- Bracket on the side of a robotic mower's chassis, carrying one sprung post on which the outer shell floats. The same piece should fit left and right.
- Datum: post axis at (0, 0), y outward from the chassis, z 0 at the post's seat.
- Chassis: upright wall at y -32. Two screw lugs end at z 0, at (±18, -24.4); 3.9 screws come from below.
- On the seat: a rubber boot with an 18.5 bore, to be stretched about 6 %, and a coil spring of 19.8 bore. Both need centring.
- Through the seat: a 6 mm tube that moves 5 mm every way. Its 20 mm washer catches the seat from below when the shell is lifted.
- From below, a plate 40.6 x 31.6 x 2 closes the room. It has a barb 8 wide on each short end, 1.3 above its lower face.
- Load: 40 N upward at the post if someone lifts the mower by its shell.
- Mud, wet grass; 40,000 a year.

Lifting by the shell puts 40 N on a lever of 24.4 mm, about 1 N m at the two screws. That calls for stiffness, so I mould the arm in PP-GF30, which also doesn't mind water.

A 3 mm plate lies under the chassis lugs and forms the post's seat. Below it hangs a box of 44 x 35, 36 mm deep, with end walls that grow from about 2 mm at the bottom to 3 at the top, and long walls 0.3 thinner. It shields the moving tube and washer from grass and stiffens the outer half of the arm. Two gussets, 2.2 thick, tie it to the plate's inner end, where the bending is largest.

A collar 19.6 across and 5 high stretches the boot's lip and centres the spring. Its hole is 16.6, so the 6 mm tube has 0.3 mm left at full travel. Its washer, which hangs 4.5 mm below the seat, needs room too: 5 mm to the side its edge is 15 mm from the post axis. Long walls as thick as the end walls would stand at 14.94 there, and it would touch them 0.06 mm early. So each long wall is 0.3 mm thinner, on its inside, which leaves the washer 0.2 mm.

Each end wall has a window for a barb of the closing plate. The arm is symmetrical about its y axis, so turned half round it fits the other side, and one mould is enough.

The model, in CadQuery:

```python
"""Front arm. Carries a front post; drawn on the left, in the mower's coordinates: the brief's datum lies at (271, 110, 115)."""

import math
import cadquery as cq

WALL = 3.0
COVE = 1.2
CLEAR = 4.3
SHELL_FLOAT = 5
POSTS, POST_Z = [(271, 110), (-101, 104)], 115                 # front, rear; their seat
POST_COLLAR_D = 19.6                                           # stretches the boot's lips by 6%
STAY_D = 6
POST_BOX = (44, 35)
ARM_BOX_Z = 76
CAP_CATCH_Z = 1.2
TUB = [(-106, 74, 14), (-78, 74, 16), (-50, 101, 20), (200, 101, 30), (236, 78, 30), (300, 78, 30), (352, 30, 14)]
EAR_OUT = 7.6
ARM_EARS = [(253, 78), (289, 78)]


def tan(degrees):
    return math.tan(math.radians(degrees))


def oblong(size, r, grow=0.0):
    """A rounded rectangle, its edges moved outward by grow."""
    return cq.Sketch().rect(size[0] + 2 * grow, size[1] + 2 * grow).vertices().fillet(r + grow)


def level(at, z, way=1):
    """A workplane at height z that faces up or down."""
    return cq.Workplane(cq.Plane(origin=(*at, z), xDir=(1, 0, 0), normal=(0, 0, way)))


def spring_collar(way):
    """Centres boot and spring, as (r, z) from its outer root to its inner one"""
    r, bore = POST_COLLAR_D / 2, STAY_D / 2 + SHELL_FLOAT + 0.3
    return [(r, 0), (r - 0.05, 4.5 * way), (r - 0.5, 5 * way), (bore + 0.1, 5 * way), (bore, 0)]


x, y = POSTS[0]
inner = TUB[4][1] + 1.5

arm = (
    cq.Workplane("XY", origin=(0, 0, POST_Z - WALL))
    .polyline([(x - 27, inner), (x + 27, inner), (x + 23.5, y + 19), (x - 23.5, y + 19)])
    .close()
    .extrude(WALL)
    .edges("|Z and <Y").fillet(3)
    .edges("|Z and >Y").fillet(9)
)

# The housing under the post's seat, open below for its cap
housing = (
    level(POSTS[0], POST_Z - 1, -1)
    .placeSketch(oblong(POST_BOX, 8, (POST_Z - ARM_BOX_Z) * tan(0.6)))
    .extrude(POST_Z - 1 - ARM_BOX_Z, taper=0.6)
)
around = cq.selectors.BoxSelector(
    (x - POST_BOX[0] / 2 - 1, y - POST_BOX[1] / 2 - 0.9, POST_Z - WALL - 0.1),
    (x + POST_BOX[0] / 2 + 1, y + POST_BOX[1] / 2 + 0.9, POST_Z - WALL + 0.1),
    boundingbox=True,
)
arm = arm.union(housing).edges(around).fillet(1)

room = (
    level(POSTS[0], ARM_BOX_Z)
    .placeSketch(oblong((POST_BOX[0], POST_BOX[1] + 0.6), 8, -2.2))   # long walls 0.3 thinner, to clear the stay's washer at full travel
    .extrude(POST_Z - WALL - ARM_BOX_Z, taper=0.6)
    .faces(">Z").edges().fillet(COVE)
)
cap_seat = level(POSTS[0], ARM_BOX_Z).placeSketch(oblong(POST_BOX, 8, -1.6)).extrude(2)
bore = level(POSTS[0], POST_Z - 4).circle(spring_collar(1)[-1][0]).extrude(4)
collar = (
    cq.Workplane("XZ", origin=(x, y, POST_Z))
    .polyline(spring_collar(1))
    .close()
    .revolve(360, (0, 0, 0), (0, 1, 0))
)
arm = arm.cut(room).cut(cap_seat).cut(bore).union(collar)

for side in (1, -1):
    rib = (
        level((x + side * 10, (inner + y) / 2), POST_Z - 1, -1)
        .rect(2.2, y - inner)
        .extrude(POST_Z - 1 - ARM_BOX_Z, taper=0.6)
    )
    gusset = (
        cq.Workplane("YZ", origin=(x + side * 10, 0, 0))
        .polyline([(inner + 1, POST_Z - 1), (y - 16.5, POST_Z - 1), (y - 16.5, ARM_BOX_Z + 8), (inner + 1, POST_Z - 5)])
        .close()
        .extrude(5, both=True)
    )
    arm = arm.union(gusset.intersect(rib))

ears = (
    cq.Workplane("XY", origin=(0, 0, POST_Z - 4))
    .pushPoints([(ear_x, ear_y + EAR_OUT) for ear_x, ear_y in ARM_EARS])
    .circle(CLEAR / 2)
    .extrude(5)
)
arm = arm.cut(ears)

# In the two end walls of the post's housing, for the barbs of its cap
reach = POST_BOX[0] / 2 + 27
cap_windows = (
    level(POSTS[0], ARM_BOX_Z + CAP_CATCH_Z)
    .pushPoints([(-reach, 0), (reach, 0)])
    .rect(60, 9)
    .extrude(2)
)
arm = arm.cut(cap_windows)

result = arm
```
